- Upper half of the cover round a robot arm's joint servo and its cable plugs, at elbow and wrist.
- Datum: the joint axis and the links' mid-plane.
- The servo is 33.5 mm wide and 44 mm high, centred on the mid-plane. Its 24 mm horn turns on top.
- The next link swings 101° each way. Its tongue passes over the horn with its inner face 26 mm above the mid-plane. From 15.6 mm ahead of the axis, this face curves down to the ring's edge with a 25.9 mm radius. Its ring, 51 mm in bore, is cut back to 41.5 mm from the axis at mid-height.
- The previous link's tube, 60 mm across, ends 19 mm from the axis. The cover stays with this tube.
- The lower half meets this one 4 mm below the mid-plane. Two 2.2 mm tapping screws come up through it, 41 mm from the axis and 85° either side of straight ahead, reaching 6.5 mm past the joint face.
- 300 a year, without moulds. Wiped with 70% ethanol.

Only 4 mm separates the servo's top from the turning tongue, and the roof has to fit there. It rests on the servo at 22 mm and ends at 25.3 mm, so it is 3.3 mm thick and the flat part of the tongue clears it by 0.7 mm. A 24.6 mm hole lets the horn through.

Only a raised rim round this hole, 16 mm in radius, is so thick. A 21 mm rim would reach too far out. At 20.5 mm from the axis the tongue already curves down, to 25.53 mm, and the rim would still be 25.27 mm high, so the gap would be only 0.26 mm. Sintered parts can be 0.3 mm out, and the two might rub. The roof beyond the 16 mm rim is 2.5 mm thick, and the gap is at least 0.7 mm throughout.

Outside the roof, the cover is a flattened ball of 48 mm radius. Being round about the joint axis, it keeps the same gap at every angle. It bulges into the next link's ring, whose edge at mid-height is 48.7 mm from the joint axis, 0.7 mm clear. This leaves room beside the servo for plugs and cables.

A 60.7 mm bore fits round the tube and stops the cover from turning. Two pillars take the screws in 1.7 mm pilot holes.

Sintered PA12 needs no mould at 300 a year. The side walls are about 2 mm, and the open underside lets the powder out.

The model, in CadQuery:

```python
"""Joint cover top."""

import cadquery as cq

PLAY = 0.3
BIG_W = 33.5
BIG_H = 44
BIG_HORN_D = 24
TUBE_D = 60
TUBE_SHORT = 19
COVER_R = 48
COVER_H = 27.5
COVER_TOP = 25.3
COVER_SEAM = -4
COVER_WALL = 2


def dome(r, h, top):
    """A flattened ball, cut flat at the seam and at the top."""
    section = (
        cq.Sketch()
        .ellipse(r, h)
        .push([(r, (top + COVER_SEAM) / 2)])
        .rect(2 * r, top - COVER_SEAM, mode="i")
    )
    return cq.Workplane("XZ").placeSketch(section).revolve(360, (0, 0, 0), (0, 1, 0))


def cover_screws(r):
    return cq.Workplane("XY", origin=(0, 0, COVER_SEAM)).polarArray(r, -85, 170, 2)


# The shell, with a raised rim round the horn's hole, which ends where the tongue starts to curve down
rim = cq.Workplane("XY").circle(16).extrude(COVER_TOP).faces(">Z").edges().fillet(0.7)
cover = (
    dome(COVER_R, COVER_H, COVER_TOP - 0.8)
    .union(rim)
    .cut(dome(COVER_R - COVER_WALL, COVER_H - COVER_WALL, BIG_H / 2))
    .cut(cq.Workplane("XY").circle(BIG_HORN_D / 2 + PLAY).extrude(2 * COVER_H))
)

# Screw posts, running out into the wall
screw_r = COVER_R - 7
posts = (
    cover_screws(1.2 * screw_r)
    .slot2D(0.4 * screw_r + 7, 7)
    .extrude(COVER_H)
    .intersect(dome(COVER_R - 1, COVER_H - 1, COVER_TOP - 0.8))
)
cover = cover.union(posts).cut(cover_screws(screw_r).circle(1.7 / 2).extrude(8))

# Room for the servo and the tube
servo = cq.Workplane("XY").box(COVER_R, BIG_W + 0.4, BIG_H).translate((-COVER_R / 2, 0, 0))
tube = (
    cq.Workplane("YZ", origin=(0.3 - TUBE_SHORT, 0, 0))
    .circle((TUBE_D + 0.7) / 2)
    .extrude(-COVER_R)
)

result = cover.cut(servo).cut(tube)
```
